Design the head of a palm-sized toy robot. Its eyes are two white balls on struts that rise from the neck, and the head must hold on to them and leave them visible.

- The balls are 8 mm in diameter, on 4.2 mm stems, with centres 22 mm apart. The stems run roughly square to the line between them.
- Both balls are already standing when the head goes on, in one push along the stems.
- The head tips on the balls and stays where it is put.
- Owners rebuild the toy, so a third place at the front must take the same kind of ball.
- Any of the three may then carry an outstretched limb of 1.4 N mm, and must hold three times that.
- Hand forces only: 20 N at most per ball. 200 clippings, indoors, 0 to 40 °C.
- The head is black and unpainted. Yearly need: 25.

The head has to grip two balls and offer a third place, so it is a T-shaped block with three sprung forks. The end forks have their seats 11 mm either side of the centre. The middle one faces forward and reads as a snout.

The end forks point in opposite directions, so two standing balls cannot enter by the tips. They enter by the open sides, through shallow channels across the jaws that lift each prong by only about 0.35 mm. By the tips it would be 0.7 mm.

Black PETG is printed flat, with all three forks in one plane, so every prong bends along the layers. The prongs run 6.3 mm from floor to seat and taper from 1.8 to 1.45 mm, because a solid block makes a stiff root. The seats keep each prong bent by 0.2 mm. I estimate a slip torque of 8 to 9 N mm against the 4.2 needed, to be tested. The prongs' 3.8 mm holes leave the white balls in view.

The model, in OpenSCAD:

```openscad
// Head.

$fn = 96;

BALL_D = 8;
BALL_R = BALL_D / 2;
BED = 3.6; // the head has a flat side, this far from the centres of its seats
GAP = 6.6; // with no ball in it
PRONG_T = 1.8;
FORK_W = GAP + 2 * PRONG_T;
TIP_R = 0.7;
JAW_BACK = 2.1; // the jaw ends this far behind the seat
WAIST_T = 1.45;
WAIST_BACK = 2.7;
ROOT_R = 1.2;
SEAT_HOLE_D = 3.8;
THROAT_D = 3; // the hole narrows inward and leaves a seat as wide as a bead
PRELOAD = 0.18; // the seats are this much smaller in radius than a ball: each prong stays bent by 0.2, and friction holds the pose
CENTRE_HOLE_D = 3.6;
BLOCK_DEPTH = 6.3; // floor to seat: a solid block makes a stiff root, so the prongs need this length to spring
BLOCK_LIP = 0.35; // a prong bends by about this as a ball passes through an open side
HEAD_REACH = 11; // to the seats of the two end forks
eps = 0.01;

module mouth(depth) {
    waist_y = FORK_W / 2 - WAIST_T;
    slope = (waist_y - GAP / 2) / (depth - WAIST_BACK);
    root_y = GAP / 2 + ROOT_R * (slope - sqrt(1 + slope * slope));

    hull() {
        for (side = [-1, 1])
            translate([ROOT_R - depth, side * root_y])
                circle(r = ROOT_R);
        polygon([
            [-WAIST_BACK, -waist_y],
            [-JAW_BACK, -GAP / 2],
            [-JAW_BACK, GAP / 2],
            [-WAIST_BACK, waist_y]
        ]);
    }
    translate([-WAIST_BACK, -GAP / 2])
        square([WAIST_BACK + BALL_D, GAP]);
}

module outline(depth) {
    length = BALL_R + depth + ROOT_R;

    difference() {
        translate([BALL_R - length, -FORK_W / 2])
            square([length - TIP_R, FORK_W]);
        mouth(depth);
    }
    // rounded tips
    for (side = [-1, 1])
        hull()
            for (y = [GAP / 2 + TIP_R, FORK_W / 2 - TIP_R])
                translate([BALL_R - TIP_R, side * y])
                    circle(r = TIP_R);
}

module profile(depth) {
    hull() {
        rotate([90, 0, 0])
            cylinder(r = BALL_R, h = 2 * FORK_W, center = true);
        translate([-2 * depth, -FORK_W, -BALL_R])
            cube([depth, 2 * FORK_W, BALL_D]);
    }
}

module seat_hole() {
    rotate([-90, 0, 0])
        rotate_extrude()
            polygon([
                [0, GAP / 2],
                [THROAT_D / 2, GAP / 2],
                [SEAT_HOLE_D / 2, FORK_W / 2],
                [SEAT_HOLE_D / 2, FORK_W / 2 + eps],
                [0, FORK_W / 2 + eps]
            ]);
}

// Two springy prongs along +x, with the seat at the origin and the floor at -depth.
module fork(depth, lip) {
    difference() {
        intersection() {
            translate([0, 0, -BED])
                linear_extrude(BALL_D)
                    outline(depth);
            profile(depth);
        }
        seat_hole();
        mirror([0, 1, 0])
            seat_hole();
        sphere(r = BALL_R - PRELOAD); // hollow seats
        // release channels, which also keep the ball off the holes' sagging roofs
        translate([0, 0, -BED - eps])
            cylinder(r = BALL_R - lip, h = BALL_D);
    }
}

module prongs() {
    fork(BLOCK_DEPTH, BLOCK_LIP);
}

union() {
    difference() {
        translate([-FORK_W / 2, -(HEAD_REACH - BLOCK_DEPTH), -BED])
            cube([FORK_W, 2 * (HEAD_REACH - BLOCK_DEPTH), BED + BALL_R]);
        translate([0, 0, -BED - eps])
            cylinder(d = CENTRE_HOLE_D, h = BED + BALL_R + 2 * eps);
    }
    for (angle = [90, -90])
        rotate([0, 0, angle])
            translate([HEAD_REACH, 0, 0])
                prongs();
    translate([FORK_W / 2 + BLOCK_DEPTH, 0, 0])
        prongs(); // the snout
}
```
